A satellite receiver with a built-in compass has to stand clear of a quadcopter's power wiring. Your part is the mast under it. Heights are from the plate it stands on.

The lower socket has a 6.1 mm bore. The mast rests in it at 6.5 mm, the mouth is at 16 mm, and an M3 set screw enters from one side at 11.5 mm. The same socket, upside down, is fixed under the receiver, with its set screw on the same side. The receiver's base should end up 90 to 110 mm above the plate. It weighs about 50 g with its socket.

The compass must keep its heading, so the mast must not be magnetic. The rotors shake the craft at 67 Hz in hover. One per craft, 100 a year.

The compass rules out ordinary steel, so the mast is aluminium. In 7075 it is a plain 6 mm rod, sawn to length.

It is 83 mm long. With 6.5 mm of socket beyond each end, the receiver's base stands 96 mm above the plate. I stay in the lower half of the allowed range because a longer mast is softer. With rigid sockets I estimate that it sways at about 100 Hz, above the rotors' 67. Real sockets will give a little, so this is still to be tested.

A set screw on a round rod can slip, and the heading with it. So the rod has two milled flats, each 6 mm long and 0.6 mm deep, centred 5 mm from either end where the set screws land. Both are cut on the same side in one setting, so the receiver lines up with the craft.

CAD program (build123d, mm):

```python
"""Mast. z = 0 is its lower end, 6.5 mm above the plate."""

from build123d import *

MAST_D, MAST_L = 6, 83
MAST_FLOOR = 3.5
MAST_LOCK_Z = 11.5
MAST_FLAT = (6, 0.6)
LOW = (Align.CENTER, Align.CENTER, Align.MIN)
MAST_SEAT = MAST_FLOOR + 3  # the mast stands on the head of the socket's screw
MAST_FLATS = (MAST_LOCK_Z - MAST_SEAT, MAST_L - MAST_LOCK_Z + MAST_SEAT)

with BuildPart() as mast:
    Cylinder(MAST_D / 2, MAST_L, align=LOW)
    with Locations(*((0, MAST_D / 2, z) for z in MAST_FLATS)):
        Box(MAST_D, 2 * MAST_FLAT[1], MAST_FLAT[0], mode=Mode.SUBTRACT)

result = mast.part
```
